When a robot's elbow overruns, something solid has to catch it. Design the core of that stop; 300 a year.

It stands on the lower arm in a 28 mm seat, 3 mm deep, with an M10 thread through 14 mm of iron below the seat's floor. A urethane sleeve, 40 mm outside and 20 mm long, is stretched over it and rests on the face round the seat. Heights count from that face. The elbow's striking surface meets the sleeve from the side, at worst only between 9 and 20 mm up, with 27 kN in a full-speed overrun. Another part of the elbow sweeps past 23 mm above the face, so nothing may reach that high. The sleeve is renewed after such a hit; the core should not be.

The blow acts 14.5 mm above the face on average, so the core sees 27 kN × 14.5 mm = 392 N m where it leaves its seat. A C45 bush of 28 mm with an 11 mm hole has a section modulus of about 2,090 mm³ there. That gives 187 MPa. The screw's pull of about 45 kN, on 518 mm², adds 87 on the pressed side: 274 MPa in all, still below the steel's yield of about 300.

It is a plain turned part, 23 mm long: 3 mm in the seat, which takes the side force, and 20 mm under the sleeve. One M10 x 25 screw of grade 12.9 holds it. At about 45 kN of pull and 13.5 mm to the edge of the chamfered foot, it resists about 610 N m of tipping; the blow, 17.5 mm above the seat's floor, tips it with 473 N m at most. Less 7 kN of friction, 20 kN bears on 2 mm of the seat's height, about 360 MPa in the iron; that is to be tested.

The screw's head sits in a 17 mm pocket, 11 mm deep, so it stays 1 mm below the top and clear of the sweeping elbow. The pocket's floor is 12 mm thick. A 1 mm chamfer at the top helps the sleeve on.

The model, in build123d:

```python
"""Stop bush. z = 0 is its foot on the seat's floor, 3 mm below the face from which heights count.
The seats and the screw are placed in the lower arm's coordinates, where +Y leads out of the seat."""

from typing import NamedTuple
from build123d import *

STOCK = 3  # on the machined faces of castings
FIT = 0.03  # the bush's play in its H7 seat, on the radius
Y = Vector(0, 1, 0)
METRIC = {3: (0.5, 3.4, 5.5, 2.5, 6), 4: (0.7, 4.5, 7, 3, 8), 5: (0.8, 5.5, 8.5, 4, 10), 6: (1, 6.6, 10, 5, 11),
          8: (1.25, 9, 13, 6, 15), 10: (1.5, 11, 16, 8, 18), 12: (1.75, 13.5, 18, 10, 20), 16: (2, 18, 24, 14, 26)}


class Screws(NamedTuple):
    """Socket screws whose heads bear at spots and look along out. grip: what they clamp; sink: counterbore; wall: a wall that is tapped right through."""
    m: int
    length: float
    spots: list
    out: Vector
    grip: float
    sink: float = 0
    wall: float = 0

    @property
    def tap_depth(self):
        pitch = METRIC[self.m][0]
        return self.wall + 2.5 * pitch if self.wall else self.length - self.grip + 2 * pitch

    @property
    def drill_depth(self):
        return self.tap_depth + 2 * METRIC[self.m][0]

    def seen_from(self, origin):
        return self._replace(spots=[p - Vector(origin) for p in self.spots])


class Seat(NamedTuple):
    """A machined round seat with its mouth at at. lead: chamfer; over: how far the cut reaches above the mouth."""
    at: Vector
    out: Vector
    d: float
    depth: float
    lead: float = 0
    over: float = 0


STOP_D = 28
STOP_H = 23
STOP_FLOOR = 12
STOP_HEAD_ROOM = 17
STOP_BOSS = 44
STOP_SINK = 3
STOP_WALL = 14
STOP_SEATS = [Seat(Vector(37, -128, 492), Y, STOP_BOSS + 4, 0, over=STOCK)]
STOP_SEATS += [Seat(STOP_SEATS[0].at, Y, STOP_D, STOP_SINK, 0.5)]
STOP_SCREW = Screws(10, 25, [STOP_SEATS[0].at + Y * (STOP_FLOOR - STOP_SINK)], Y, STOP_FLOOR, wall=STOP_WALL)


def chamfered(profile):
    """A profile whose corners (radius, z, chamfer) are broken."""
    points = []
    for a, b, c in zip(profile[-1:] + profile[:-1], profile, profile[1:] + profile[:1]):
        at = Vector(b[:2])
        points += [tuple(at + (Vector(q[:2]) - at).normalized() * b[2])[:2] for q in (a, c)] if len(b) > 2 else [b]
    return points


STOP_PROFILE = chamfered([(METRIC[STOP_SCREW.m][1] / 2, 0), (STOP_D / 2 - FIT, 0, 0.5), (STOP_D / 2 - FIT, STOP_H, 1), (STOP_HEAD_ROOM / 2, STOP_H, 0.5), (STOP_HEAD_ROOM / 2, STOP_FLOOR), (METRIC[STOP_SCREW.m][1] / 2, STOP_FLOOR)])
profile = STOP_PROFILE

with BuildPart() as part:
    with BuildSketch(Plane.XZ):
        Polygon(*profile, align=None)
    revolve(axis=Axis.Z)

result = part.part
```
